We need the rear half of the outer wall of a round floor-cleaning robot, 200,000 a year. Take the robot's centre on the floor as datum, y rearward, x to the left.

- The front bumper ends at y = 14 and moves back 3.5 mm and sideways 2 mm. Continue its outside: radius 175 at 90 mm height, 174.4 at 22.5. Its inner wall has radius 171.4 near the foot. Nobody should see through the gap behind it.
- Five chassis ears carry the shell, undersides at 24.2 mm: (±161, 35), (±75, 145), (143, 78).
- The chassis also reaches into the shell's foot: the wheel wells out to x = ±153.4 and back to y = 42, the mop tunnel over x -153.4 to 124 and y 48 to 116, within radius 167. The deck inside the wall has its top at 86 mm.
- On the right a mop cap slides out, covering y 52 to 109.5 and heights 17 to 60.3; it can also drop 14 mm. The mop's carrier moves with it through the wall, covering y 52 to 112 and heights 18 to 58.5.
- At the back: two charging contacts at x = ±45 and an 8 mm infrared eye between them, all 74 mm high; two 8 mm water valves at x = ±32.5, 34 mm high.
- Blower air leaves through the left flank; the right should match.

Expect kicks, furniture and splashes.

This is a visible, curved wall full of openings, so I injection-mould it in ABS, with a 3 mm wall and 0.5 degrees of draft.

It starts at y = 24, which leaves the bumper 10 mm to move in. A thin tongue at each end runs forward behind the bumper and closes the view. Its outside radius is 169.3 mm, 2.1 mm inside the bumper's wall, so the 2 mm sideways movement just fits.

Under each ear the foot has a flat land 2.5 mm thick with a hole for a screw from below, where no head shows.

The openings would lock the part in a plain two-part mould. One slide at the back draws the contact seats, the eye and the water ports. One at each side draws the vents, and the right one also the mop's opening, which clears the cap by 0.8 mm on top. The vents are ten slots 1.8 mm high on each flank, too narrow for a finger. Their cutters start at x = ±165, because at the slots' rear ends the wall's inner face lies as far in as 165.6. A start at ±166 would leave a film up to 0.4 mm thick there and open only about 215 mm² a side; this way the full 230 mm² is open.

The part in CadQuery (millimetres):

```python
"""Rear shell."""

import math
import cadquery as cq

LEFT, RIGHT = 1, -1
SIDES = (LEFT, RIGHT)
DRAFT = 0.5
SLOPE = math.tan(math.radians(DRAFT))
SKIN = 3.0
WALL = 2.5
THIN = 2.0
CLEAR = 3.2
BODY_R, TOP, HEM, BELLY = 175, 90, 22.5, 10
SKIRT_R, SKIRT_Z = 157, 16.8
RIM_Z = 27
BUMPER_END = 14
SHELL_START = 24
TONGUE_R = 169.3
TONGUE_Z = 25.1
LAND_Z = 21.7
EAR_Z = 24.2
SHELL_SCREWS = [(161, 35), (-161, 35), (75, 145), (-75, 145), (143, 78)]
VENT_Y0, VENT_Y1, VENT_TOP, VENT_PITCH, VENT_H, VENTS = 32, 45, 82, 4.5, 1.8, 10
CONTACT_ANGLE = 15
CONTACT_Z = 74
CONTACT_SEAT = 173.9
DECK_TOP = 86
WELL = [(106, -81.5), (144.5, -81.5), (153.4, -68), (153.4, 42), (106, 42)]
WELL_OUT = WELL[2][0]
CARRIER_Y0 = 52
CARRIER_Y1 = 112
TUNNEL = (-WELL_OUT, 124, 48, 116)
CAP = (CARRIER_Y0, 109.5, 17, 60.3)
TANK_X = 32.5
VALVE_Z = 7


def turned(points):
    """A profile (r, z) revolved about Z."""
    return cq.Workplane("XZ").polyline(points).close().revolve(360, (0, 0, 0), (0, 1, 0))


def slab(points):
    """A profile (y, z) extruded across the full width."""
    return cq.Workplane("YZ").polyline(points).close().extrude(200, both=True)


def skin_r(z, inside=0.0):
    """Radius of the drafted side wall at height z."""
    return BODY_R - inside - (TOP - z) * SLOPE


SHELL_OUTER = [(SKIRT_R, SKIRT_Z), (SKIRT_R + 2, SKIRT_Z), (skin_r(HEM), HEM), (BODY_R, TOP)]
SHELL_INNER = [(BODY_R - SKIN, TOP), (skin_r(HEM + THIN, SKIN), HEM + THIN), (SKIRT_R, SKIRT_Z + WALL)]


def shell_wall():
    """The full ring, rounded at the top and at the hem."""
    return (
        turned([*SHELL_OUTER, *SHELL_INNER])
        .edges("%CIRCLE")
        .filter(lambda e: e.Center().z > TOP - 1 or e.radius() > BODY_R - 1)
        .fillet(0.6)
    )


def shell_envelope():
    return turned([*SHELL_OUTER, (SKIRT_R, TOP)])


def shell_end():
    """All that lies beyond the drafted end of the rear shell."""
    top = TOP + 10
    return slab([(-200, BELLY), (SHELL_START, BELLY), (SHELL_START + (top - BELLY) * SLOPE, top), (-200, top)])


def land_recess(x, y):
    r = math.hypot(x, y)
    return (
        cq.Workplane("XY", origin=(0.97 * x, 0.97 * y, BELLY))
        .slot2D(0.06 * r + 2 * 5.2, 2 * 5.2, math.degrees(math.atan2(y, x)))
        .extrude(LAND_Z - BELLY, taper=DRAFT)
    )


def vent_cutters():
    """They start inside the wall's inner face, which lies as far in as x = 165.6 at the slots' rear ends."""
    return (
        cq.Workplane("YZ", origin=(165, 0, 0))
        .pushPoints([((VENT_Y0 + VENT_Y1) / 2, VENT_TOP - k * VENT_PITCH) for k in range(VENTS)])
        .rect(VENT_Y1 - VENT_Y0, VENT_H)
        .extrude(20)
        .edges("|X")
        .fillet(0.8)
    )


def rear_panel(w, h, x, y0):
    """A rounded block from y0 out through the rear wall."""
    return (
        cq.Workplane("XZ", origin=(x, y0, CONTACT_Z))
        .rect(w, h)
        .extrude(y0 - 190)
        .edges("|Y")
        .fillet(1)
    )


def rear_cutters():
    """Contact seats, docking eye and water ports."""
    out = [cq.Workplane("XZ", origin=(0, 171, CONTACT_Z)).circle(4).extrude(-19)]
    for s in SIDES:
        x = s * CONTACT_SEAT * math.sin(math.radians(CONTACT_ANGLE))
        beyond = (
            cq.Workplane("XY", origin=(0, CONTACT_SEAT + 20, CONTACT_Z))
            .box(60, 40, 40)
            .rotate((0, 0, 0), (0, 0, 1), -s * CONTACT_ANGLE)
        )
        out += [
            rear_panel(24, 10, x, 160).intersect(beyond),
            rear_panel(14, 10, x, 163),
            cq.Workplane("XZ", origin=(s * TANK_X, 166, RIM_Z + VALVE_Z)).circle(5).extrude(-24),
        ]
    return out


def mop_opening():
    arch = [
        (CARRIER_Y0 - 2.6, BELLY),
        (CARRIER_Y1 + 2.6, BELLY),
        (CARRIER_Y1 + 1.8, CAP[3] + 0.8),
        (CARRIER_Y0 - 1.8, CAP[3] + 0.8),
    ]
    return (
        cq.Workplane("YZ", origin=(-100, 0, 0))
        .polyline(arch)
        .close()
        .extrude(-90)
        .edges("|X and >Z")
        .fillet(4)
    )


def tongue_part(r, y0, z0):
    """Drafted ring pieces on both sides, out to radius r and from y0 back; r and y0 are taken at HEM - 2."""
    inner, y1 = TONGUE_R - 2.6, SHELL_START + 2.8
    a, b = (z0 - HEM + 2) * SLOPE, (DECK_TOP - HEM + 2) * SLOPE
    ring = turned([(inner + a, z0), (r - a, z0), (r - b, DECK_TOP), (inner + b, DECK_TOP)])
    return ring.intersect(slab([(y0 + a, z0), (y1 - a, z0), (y1 - b, DECK_TOP), (y0 + b, DECK_TOP)]))


def tongues():
    """The step that closes the gap behind the bumper; its riser lies flush with the shell's end."""
    riser = SHELL_START + (HEM - 2 - BELLY) * SLOPE
    root = tongue_part(173, riser, HEM - 2).intersect(shell_envelope())
    return root.union(tongue_part(TONGUE_R, BUMPER_END - 4, TONGUE_Z))


shell = shell_wall().cut(shell_end()).cut(mop_opening())

ears = (
    cq.Workplane("XY", origin=(0, 0, SKIRT_Z))
    .pushPoints(SHELL_SCREWS)
    .circle(7.2)
    .extrude(EAR_Z - SKIRT_Z, taper=DRAFT)
    .intersect(shell_envelope())
)
shell = shell.union(ears).union(tongues())

for at in SHELL_SCREWS:
    shell = shell.cut(land_recess(*at))
shell = shell.cut(
    cq.Workplane("XY", origin=(0, 0, LAND_Z - 1))
    .pushPoints(SHELL_SCREWS)
    .circle(CLEAR / 2)
    .extrude(EAR_Z - LAND_Z + 2)
)

# room for the mop tunnel
tunnel = (
    cq.Workplane("XY", origin=(TUNNEL[0] - 1, TUNNEL[2] - 1, BELLY))
    .box(TUNNEL[1] - TUNNEL[0] + 2, TUNNEL[3] - TUNNEL[2] + 2, HEM + 3 - BELLY, centered=False)
    .intersect(cq.Workplane("XY").circle(168).extrude(TOP))
)
shell = shell.cut(tunnel)

# room for the wheel wells
wells = (
    cq.Workplane("XY", origin=(0, 0, BELLY))
    .pushPoints([(s * (140 + WELL_OUT + 1) / 2, (20 + 43) / 2) for s in SIDES])
    .rect(WELL_OUT + 1 - 140, 43 - 20)
    .extrude(EAR_Z + 1 - BELLY)
    .edges("|Z")
    .fillet(5)
)
shell = shell.cut(wells)

vents = vent_cutters()
shell = shell.cut(vents).cut(vents.mirror("YZ"))
for cutter in rear_cutters():
    shell = shell.cut(cutter)

result = shell
```
